A film-growth machine has a spherical vacuum chamber, Ø260 mm outside with a 3.04 mm stainless steel wall, and we need the neck that joins its top port to the port's stainless flange. Heights are from the sphere's centre, on the vertical axis through it: the shell has a Ø101.8 mm hole, and the flange above has a downward socket of Ø102.1 mm, with its rim at 145 mm, its floor at 149 mm and a Ø97.4 mm bore beyond, while a Ø35 mm heater tube passes down the middle. The neck must hold a vacuum below 1 × 10⁻⁶ Pa with no crevice open to it, stand a bake at 150 °C, and carry 825 N of air load (0.101 MPa × π/4 × 102²) and a heater drive of an estimated 10 kg; we build 12 machines a year, with one neck each.

The neck has to close the distance from shell to flange, carry a modest load and leave clean seams on the vacuum side. Stock 304 tube, Ø101.6 × 2.1 mm, fits both holes at its nominal size and welds to both stainless neighbours. Its Ø97.4 mm bore is flush with the flange's, so that seam can be TIG welded from inside, without a step. ASTM A269 lets the tube be 0.38 mm over size, though: at Ø101.98 mm it still enters the socket, but not the shell's hole. So the tube must be measured first, and the shell's hole dressed to 0.2 mm over it before welding.

Even a long tube of this wall buckles only at 193,000 / 3.64 × (2.1 / 50.8)³ = 3.7 MPa, so air pressure calls for no stiffening.

The port's axis passes through the sphere's centre, so the tube meets the inner wall in a level circle. That circle lies √(126.96² − 50.8²) = 116.4 mm above the centre. One square saw cut therefore follows the wall all round, and no coping is needed. I end the tube at 116 mm, about 0.4 mm proud of the wall, which leaves an edge to weld from inside. From there to the socket's floor at 149 mm the tube is 33 mm long.

The part in CadQuery (millimetres):

```python
"""Heater port tube.

z = 0 is its upper end, on the socket's floor, 149 mm above the sphere's centre; z points up, and the tube runs down from there.
"""

import math
import cadquery as cq

THICK, TUBE, WALL = 20, 101.6, 2.1  # ISO 3669 knife-edge flanges
WELD_SOCKET = 4
SPHERE_D, SPHERE_WALL = 260, 3.04
LONG = 165  # from the sphere's centre to the flange's outer face


def port_tube_cut():
    """The height, from the tube's upper end, at which it is sawn, so that it ends at the sphere's inner wall."""
    centre = -(LONG + WELD_SOCKET - THICK)
    return math.floor(centre + math.sqrt((SPHERE_D / 2 - SPHERE_WALL) ** 2 - (TUBE / 2) ** 2))


result = (
    cq.Workplane("XY")
    .circle(TUBE / 2)
    .circle(TUBE / 2 - WALL)
    .extrude(port_tube_cut())
)
```
